Oil, sludge and dirty water with 4 mm grains pass through this cover of a diaphragm pump, from the inlet manifold below to the outlet manifold above, at up to 7 bar. Measured from its clamping face and the shaft's axis, it clamps the diaphragm to 2.5 mm against a 230 mm air cover, with a 5 mm bead on a 189 mm circle and eight M8 bolts on a 208 mm circle, tightened with a socket 20 mm across its outside; the diaphragm rolls inside a 180 mm circle and its centre bolt comes 45 mm out. The manifold faces lie 125 mm up and 141.5 mm down, centred 38 mm out, each with two M8 bolts 92 mm apart and a 60 × 9 mm rubber seat squeezed to 8 mm, the upper one sunk 6.5 mm into its manifold; a 40 mm ball lifts 8 mm off the lower seat, and yearly need is 10,000.

The manifold flanges are 14 mm thick, too thick for sound pressure casting, so the cover is gravity die cast in A356, milled and painted. Both ducts run straight up and down and can be drawn on slides.

The chamber is a ribbed dome with a 4.5 mm wall, which sees 0.7 × 117 / (2 × 4.5) = 9 MPa. Its mouth has a 5 mm radius, so the diaphragm does not roll over a sharp edge.

Four ribs in the lower pocket guide the ball and stop its lift on faces at 50° to its axis, too blunt to wedge it. The lifted ball can shift between two ribs, which leaves about 4.1 mm on its tight side, just enough for a 4 mm grain.

A 1.5 mm collar round each seat and both bolts sets the seat's squeeze and backs the flange ears. The ball housing's flanks stay about 10 mm from the lowest rim bolts' axes, for the socket.

The part in build123d (millimetres):

```python
"""Fluid cover."""

from functools import cache
from math import cos, radians, sin, sqrt, tan
from build123d import *

DRAFT = 1.5
SLOPE = tan(radians(DRAFT))
RIM_R, BOLT_R, BOLT_HOLE, FLANGE_T, WALL = 115, 104, 9, 6, 4.5
BOLT_ANGLES = [22.5 + 45 * k for k in range(8)]
BOLTS = [(BOLT_R * cos(radians(a)), BOLT_R * sin(radians(a))) for a in BOLT_ANGLES]
LIP_H, DOME_H, DOME_R, RING_R, DUCT_OFF, DUCT_R, SUCTION_R, HOUSING_R, SADDLE_Y = 9, 55, 117, 39.5, 38, 22, 26, 29, 37.6
HOUSING_LEAN = 0.8
CLAMP_R = 90
BEAD_R = 94.5
BEAD_D = 5
EDGE_R = 5
BEAD_DEPTH = 0.75
TOP_FACE, BOTTOM_FACE, GAP = 123.5, -140, 1.5
COLLAR_INSET = 4  # a collar in the gap, this far inside the flange's edge, centres each seat, limits its squeeze and backs the ears round their bolts
DIAMOND_R = 37.5
EAR_R = 10.5
EAR_Y = 46
EAR_T = 15
BALL_D, LIFT, POCKET_R, THROAT_R, STOP_LEAN = 40, 8, 25.5, 12, 40
SEAT_D, SEAT_BORE, SEAT_H, SEAT_CONE, RECESS = 60, 28, 9, 3, 6.5
SEAT_Z = (RECESS - GAP - SEAT_H) / 2  # from the face that holds the recess
BALL_Z = SEAT_Z + SEAT_H - SEAT_CONE - SEAT_BORE / 2 + BALL_D / sqrt(2)
RECESS_D = SEAT_D + 0.5
ON = (Align.CENTER, Align.CENTER, Align.MIN)
CUT = Mode.SUBTRACT


def outline(*corners):
    """A polygon; a third number rounds that corner."""
    with BuildSketch() as s:
        with BuildLine():
            Polyline([c[:2] for c in corners], close=True)
        make_face()
        for c in corners:
            if len(c) == 3:
                fillet(s.vertices().sort_by_distance(c[:2])[0], c[2])
    return s.sketch


def turned(*corners, plane=Plane.XY):
    """A round body about the plane's x axis, from corners (along, radius)."""
    with BuildPart() as p:
        with BuildSketch(plane):
            add(outline(*corners))
        revolve(axis=Axis(plane.origin, plane.x_dir))
    return p.part


def lofted(*sections):
    """A body with straight flanks through (plane, corners) sections."""
    with BuildPart() as p:
        for plane, corners in sections:
            with BuildSketch(plane):
                add(outline(*corners))
        loft(ruled=True)
    return p.part


def rib(corners, root, tip):
    """A rib in the xy plane, from its outline (x, y); it thins from root to tip, each (x, thickness)."""
    with BuildPart() as p:
        with BuildSketch():
            add(outline(*corners))
        extrude(amount=root[1], both=True)
        with BuildSketch(Plane.XZ):
            add(outline((root[0], -root[1] / 2), (tip[0], -tip[1] / 2), (tip[0], tip[1] / 2), (root[0], root[1] / 2)))
        extrude(amount=-2 * RIM_R, mode=Mode.INTERSECT)
        fillet([e for e in p.edges() if (e @ 0).Z * (e @ 1).Z > 0 and abs(e.center().X - root[0]) > 0.1], 0.38 * tip[1])
    return p.part


def blend(part, radius, longer_than=0):
    """Rounds the seams of the part's last feature."""
    fillet([e for e in part.edges(Select.NEW) if e.length > longer_than], radius)


def around(angles):
    return Locations(*[Rot(a, 0, 0) for a in angles])


def diamond(inset=0):
    """The outline of a two-bolt manifold flange."""
    s = (DIAMOND_R - EAR_R) / EAR_Y
    c = sqrt(1 - s * s)
    small, large = EAR_R - inset, DIAMOND_R - inset
    with BuildSketch() as flange:
        with BuildLine() as half:
            ear = ThreePointArc((small * c, EAR_Y + small * s), (0, EAR_Y + small), (-small * c, EAR_Y + small * s))
            side = ThreePointArc((large * c, -large * s), (large, 0), (large * c, large * s))
            Line(side @ 1, ear @ 0)
            Line(ear @ 1, (-large * c, large * s))
            add(half.edges(), rotation=180)
        make_face()
    return flange.sketch


def flange(thickness, draft_axis):
    """A flange on z = 0; its back falls away from the middle both ways along x or y, as draft."""
    reach = EAR_Y + EAR_R + 1
    top = thickness + (EAR_Y * SLOPE if draft_axis == "y" else 0)
    with BuildPart() as p:
        with BuildSketch():
            add(diamond())
        extrude(amount=top + 1)
        with BuildSketch(Plane.YZ if draft_axis == "y" else Plane.XZ):
            add(outline((-reach, 0), (reach, 0), (reach, top - reach * SLOPE), (0, top), (-reach, top - reach * SLOPE)))
        extrude(amount=reach, both=True, mode=Mode.INTERSECT)
        fillet([e for e in p.edges() if min(v.Z for v in e.vertices()) > 1 and e.length > 5 and tuple(e.center())[draft_axis == "y"] ** 2 > 1], 1.5)
    return p.part


@cache
def ball_cage(top):
    """Four ribs over a flange face at z = 0 that guide the ball and stop its lift.."""
    lean, guide = radians(STOP_LEAN), BALL_D / 2 + 0.8
    height = lambda r: BALL_Z + LIFT + (BALL_D / 2 - r * sin(lean)) / cos(lean)
    with BuildPart() as p:
        with BuildSketch(Plane.XY.offset(RECESS + 1)):
            Rectangle(70, 3.5, rotation=45)
        extrude(amount=top - RECESS - 1, taper=-0.7)
        mirror(about=Plane.YZ)
        add(turned((0, 0), (0, guide + 0.8), (height(guide), guide), (height(THROAT_R), THROAT_R), (top + 1, THROAT_R - top * SLOPE / 2), (top + 1, 0), plane=Plane.ZX), mode=CUT)
    return p.part


@cache
def upper_duct():
    """The fluid cover's discharge passage."""
    r = SEAT_BORE / 2
    return Pos(DUCT_OFF) * turned((TOP_FACE + 4, 0), (TOP_FACE + 4, r + 0.05), (58, r - 1.1), (40, 11, 4), (40, 0), plane=Plane.ZX)


@cache
def lower_duct():
    with BuildPart() as p:
        add(turned((-1, 0), (-1, POCKET_R + 0.4), (44, POCKET_R - 0.4, 6), (52, SUCTION_R - 4.4, 6), (81, SUCTION_R - 5, 6), (99, 13, 4), (99, 0), plane=Plane.ZX))
        add(ball_cage(100), mode=CUT)
    return Pos(DUCT_OFF, 0, BOTTOM_FACE) * p.part


def dome(radius, edge, *skirt):
    """Half a section of a cap about the dome's centre, out to the radius edge, closed by corners (x, radius)."""
    at = lambda r: (DOME_H - DOME_R + sqrt(radius ** 2 - r ** 2), r)
    with BuildSketch() as s:
        with BuildLine():
            ThreePointArc(at(edge), at(edge / 2), at(6))
            Polyline(at(edge), *skirt, (at(6)[0], 0), at(6))
        make_face()
    return s.sketch


def liquid_chamber():
    with BuildPart() as p:
        with BuildSketch():
            add(dome(DOME_R - WALL, CLAMP_R - EDGE_R - 0.5, (-2, CLAMP_R - EDGE_R - 0.1), (-2, 0)))
        revolve(axis=Axis.X)
    return p.part


def chamber_lip():
    """What is cut from the chamber's mouth to round it for the diaphragm.."""
    r = CLAMP_R - EDGE_R
    return turned((-1, 0), (EDGE_R + 0.02, 0), (EDGE_R + 0.02, r), (0, r, EDGE_R), (0, CLAMP_R + 1), (-1, CLAMP_R + 1))


def bead_groove():
    """A groove on x = 0 for half of the diaphragm's rim bead.."""
    return turned(*[(x, BEAD_R + s * BEAD_D / 2) for x, s in ((-1, -1), (BEAD_DEPTH, -1), (BEAD_DEPTH, 1), (-1, 1))])


@cache
def fluid_cover_body():
    """The outside of the fluid cover: x from its sealing face, z from the shaft."""
    rim = lambda x: RIM_R + (x - LIP_H) * SLOPE
    side = lambda r, z, lean=1.3: (Plane.XY.offset(z), [(1, -r - lean), (DUCT_OFF, -r), (DUCT_OFF, r), (1, r + lean)])
    under, ring_x = TOP_FACE - EAR_T, DUCT_OFF + DUCT_R + 0.5
    with BuildPart() as sides:
        add(lofted(side(16, 36), side(DUCT_R, 58), side(DUCT_R, RIM_R + 2)))
        add(lofted(side(17, -36), side(SUCTION_R, -58), side(SUCTION_R, -87), side(HOUSING_R, -94, HOUSING_LEAN), side(HOUSING_R, -RIM_R - 2, HOUSING_LEAN)))
        add(turned((0, 0), (0, rim(0)), (DUCT_OFF, rim(DUCT_OFF)), (DUCT_OFF, 0)), mode=Mode.INTERSECT)
    with BuildPart() as p:
        with BuildSketch():  # dome, lipped rim and centre ring
            add(dome(DOME_R, 97, (2, 97), (2, 0)))
            add(outline((0, 0), (0, rim(0)), (LIP_H, RIM_R), (LIP_H, RIM_R - 3.5, 1), (FLANGE_T, RIM_R - 3.8, 1), (FLANGE_T, 0)))
            add(outline((44, RING_R - 5), (ring_x, RING_R - 4.2, 1.2), (ring_x, RING_R - 0.6, 1.2), (44, RING_R + 0.2)))
        revolve(axis=Axis.X)
        with around([0, 45, 135, 180, 225, 315]):
            add(rib([(2, RING_R - 3), (55, RING_R - 3), (43, 70, 90), (LIP_H - 0.7, 105, 8), (LIP_H - 0.7, RIM_R - 1.5), (2, RIM_R - 1.5)], (2, 5.5), (56, 3.5)))
        blend(p, 2, 30)
        for angle in (0, 90):  # the cross inside the ring
            with BuildSketch(Plane.YZ.offset(46)):
                Rectangle(2 * RING_R - 5, 3.6, rotation=angle)
            extrude(amount=DOME_H + 2 - 46, taper=DRAFT)
        with around(BOLT_ANGLES):  # bolt pads, each with a short rib up the dome
            add(Pos(0, BOLT_R) * turned((3, 0), (3, 9.3), (LIP_H, 9), (LIP_H, 0)))
            add(rib([(4, 73), (4, 96.6), (22, 90, 8), (29, 73)], (4, 5.5), (30, 3.5)))
        blend(p, 1.5, 15)
        add(sides.part)  # the ducts meet the dome without a blend
        with Locations((DUCT_OFF, 0, 0)):
            add(turned((36, 0), (36, 16), (58, DUCT_R), (under + 3, DUCT_R), (under + 3, 0), plane=Plane.ZX))
            add(turned((-36, 0), (-36, 17), (-58, SUCTION_R), (-87, SUCTION_R), (-94, HOUSING_R), (BOTTOM_FACE + 1, HOUSING_R), (BOTTOM_FACE + 1, 0), plane=Plane.ZX))
        add(lofted(*[(Plane.YZ.offset(x), [(-SADDLE_Y, z), (SADDLE_Y, z), (SADDLE_Y, z + 2), (w, TOP_FACE), (-w, TOP_FACE), (-SADDLE_Y, z + 2)])
                     for x, w, z in ((0, 19, under), (DUCT_OFF, 20.5, under + 1))]))
        add(Pos(DUCT_OFF, 0, TOP_FACE) * Rot(180, 0, 0) * flange(EAR_T - 1, "x"))
        with Locations((DUCT_OFF, EAR_Y, under), (DUCT_OFF, -EAR_Y, under)):  # pads under the nuts
            Cylinder(7.5, 3, align=ON)
        with Locations((DUCT_OFF, 0, BOTTOM_FACE)):
            add(flange(EAR_T - 1, "x"))
        with BuildSketch(Plane.XY.offset(BOTTOM_FACE + 1)):  # pads under the bolt heads, tied to the housing
            with Locations((DUCT_OFF, EAR_Y), (DUCT_OFF, -EAR_Y)):
                Circle(8.5)
            with Locations((DUCT_OFF, 0)):
                Rectangle(4, 2 * EAR_Y)
        extrude(amount=EAR_T)
        with BuildSketch(Plane.YZ.offset(DUCT_OFF + DUCT_R - 1.5)):  # flow arrow
            add(outline((-1.5, 65), (1.5, 65), (1.5, 86), (5, 86), (0, 96), (-5, 86), (-1.5, 86)))
        extrude(amount=2.5)
    return p.part


@cache
def make_fluid_cover():
    with BuildPart() as p:
        add(fluid_cover_body())
        for room in (liquid_chamber(), chamber_lip(), bead_groove(), upper_duct(), lower_duct()):
            add(room, mode=CUT)
        for z, depth in ((TOP_FACE, GAP), (BOTTOM_FACE - GAP, GAP + RECESS)):
            with BuildSketch(Plane.XY.offset(z)):
                add(Pos(DUCT_OFF) * diamond(COLLAR_INSET))
            extrude(amount=GAP)
            with Locations((DUCT_OFF, 0, z)):
                Cylinder(RECESS_D / 2, depth, align=ON, mode=CUT)
        with BuildSketch(Plane.YZ):
            with Locations(*BOLTS):
                Circle(BOLT_HOLE / 2)
        extrude(amount=LIP_H, mode=CUT)
        with Locations(*[(DUCT_OFF, y, z) for y in (EAR_Y, -EAR_Y) for z in (TOP_FACE - EAR_T / 2, BOTTOM_FACE + EAR_T / 2)]):
            Cylinder(BOLT_HOLE / 2, EAR_T + 4, mode=CUT)
    return p.part


result = make_fluid_cover()
```
